A track on a small robot is driven by two toothed discs side by side. This is the inner one, which takes all the motor's torque, 0.38 N m at most, and shares it with the outer disc.

The track has a pitch of 8.1 mm and round knuckles 3.1 mm across on its pins. One turn must move it 162 mm. The slot for this disc is 3.6 mm wide at its narrowest, measured from the track's inner edge, and the disc's inner face runs 1 mm from that edge.

The drive comes through a drawn hexagon bar, 12 mm across flats (h11), that passes right through. The outer disc's facing side is 28 mm away, joined by three M3 standoffs 4.7 mm across flats. The teeth of both discs must line up however they are assembled. Dusty, dry rooms; 4,000 a year.

One turn of 162 mm at 8.1 mm pitch means 20 teeth and a pitch radius of 25.9 mm. The disc is 2 mm 5052-H32, which leaves room on both sides in the 3.6 mm slot. At 4,000 a year a laser is enough; the disc is then tumbled and anodised.

The root radius is 24.3 mm, just inside the knuckles' 24.34 mm. The teeth reach 27.7 mm, with flanks at 30 degrees and rounded tips so that links enter and leave freely. The full pull, 0.38 N m / 25.9 mm = 14.7 N, on one tooth 3.7 mm wide gives 2 MPa of shear.

The hexagon is cut undersize and broached to 12.2 mm. It always slips over the bar, at the price of about 1.7 degrees of play each way on a full-size bar.

Two standoff holes lie at 11.5 mm radius and one at 12.5 mm, so the discs fit only with their teeth in line. A small hole marks that spoke. Three windows save weight.

CAD program (CadQuery, mm):

```python
"""Inner sprocket. Its hexagon takes the torque from the coupling."""

import math
import cadquery as cq

PITCH = 8.1
TEETH = 20
LINK_TURN = 360 / TEETH
PITCH_R = PITCH / 2 / math.sin(math.pi / TEETH)
DISC_T = 2
SPOKES = 3
SPROCKET_WINDOW = (12, 19)
WINDOW_ANGLE, WINDOW_CORNER = 70, 1
HANG_R, HANG_D = 17, 2.5  # a disc hangs by this hole in the anodising bath; on a sprocket it marks the keyed spoke
SPROCKET_D = 55.4
SPROCKET_BOLT_R = 11.5
KEY_OFFSET = 1  # one screw stands further out, so that the two discs go together only with their teeth in line
ROOT_R, SEAT_R, FLANK_ANGLE, TIP_R = 24.3, 2.5, 30, 0.8
COUPLING_AF = 12
HEX_PLAY = 0.2
SPROCKET_AF = COUPLING_AF + HEX_PLAY  # the inner disc's hexagon, broached to slip over drawn bar (h11)
M3_HOLE = 3.2


def hexagon(across_flats):
    """A hexagonal prism with flats across x."""
    return (
        cq.Workplane("XY")
        .transformed(rotate=(0, 0, 30))
        .polygon(6, across_flats / math.cos(math.radians(30)))
        .extrude(DISC_T)
    )


def polar(radius, angle):
    return radius * math.cos(math.radians(angle)), radius * math.sin(math.radians(angle))


def spoke_angles(first=0):
    return [first + 360 * k / SPOKES for k in range(SPOKES)]


SPROCKET_SCREWS = [polar(SPROCKET_BOLT_R + KEY_OFFSET * (angle == 0), angle) for angle in spoke_angles()]


def disc_windows(inner, outer):
    """One window between each two spokes; the first spoke lies on x."""
    window = (
        cq.Workplane("XY")
        .moveTo(*polar(inner, -WINDOW_ANGLE / 2))
        .lineTo(*polar(outer, -WINDOW_ANGLE / 2))
        .threePointArc((outer, 0), polar(outer, WINDOW_ANGLE / 2))
        .lineTo(*polar(inner, WINDOW_ANGLE / 2))
        .threePointArc((inner, 0), polar(inner, -WINDOW_ANGLE / 2))
        .close()
        .extrude(DISC_T)
        .edges("|Z")
        .fillet(WINDOW_CORNER)
        .val()
    )
    return cq.Workplane("XY").polarArray(0, 180 / SPOKES, 360, SPOKES).eachpoint(lambda loc: window.moved(loc))


def toothed_disc():
    """The disc with its teeth; a tooth lies on x."""
    seat = ROOT_R + SEAT_R
    foot = (seat - SEAT_R * math.sin(math.radians(FLANK_ANGLE)), SEAT_R * math.cos(math.radians(FLANK_ANGLE)))
    rise = polar(2 * SEAT_R, FLANK_ANGLE)
    gap = (
        cq.Workplane("XY")
        .moveTo(*foot)
        .threePointArc((ROOT_R, 0), (foot[0], -foot[1]))
        .lineTo(foot[0] + rise[0], -foot[1] - rise[1])
        .lineTo(foot[0] + rise[0], foot[1] + rise[1])
        .close()
        .extrude(DISC_T)
        .val()
    )
    gaps = cq.Workplane("XY").polarArray(0, 0, 360, TEETH).eachpoint(lambda loc: gap.moved(loc))
    return (
        cq.Workplane("XY")
        .circle(SPROCKET_D / 2)
        .extrude(DISC_T)
        .cut(gaps)
        .edges("|Z")
        .filter(lambda e: math.hypot(e.Center().x, e.Center().y) > PITCH_R + 1)
        .fillet(TIP_R)
        .rotate((0, 0, 0), (0, 0, 1), LINK_TURN / 2)
    )


across_flats = SPROCKET_AF

screw_holes = cq.Workplane("XY").pushPoints(SPROCKET_SCREWS).circle(M3_HOLE / 2).extrude(DISC_T)
hang_hole = cq.Workplane("XY").center(HANG_R + 1, 0).circle(HANG_D / 2).extrude(DISC_T)

result = (
    toothed_disc()
    .cut(disc_windows(*SPROCKET_WINDOW))
    .cut(screw_holes)
    .cut(hang_hole)
    .cut(hexagon(across_flats))
)
```
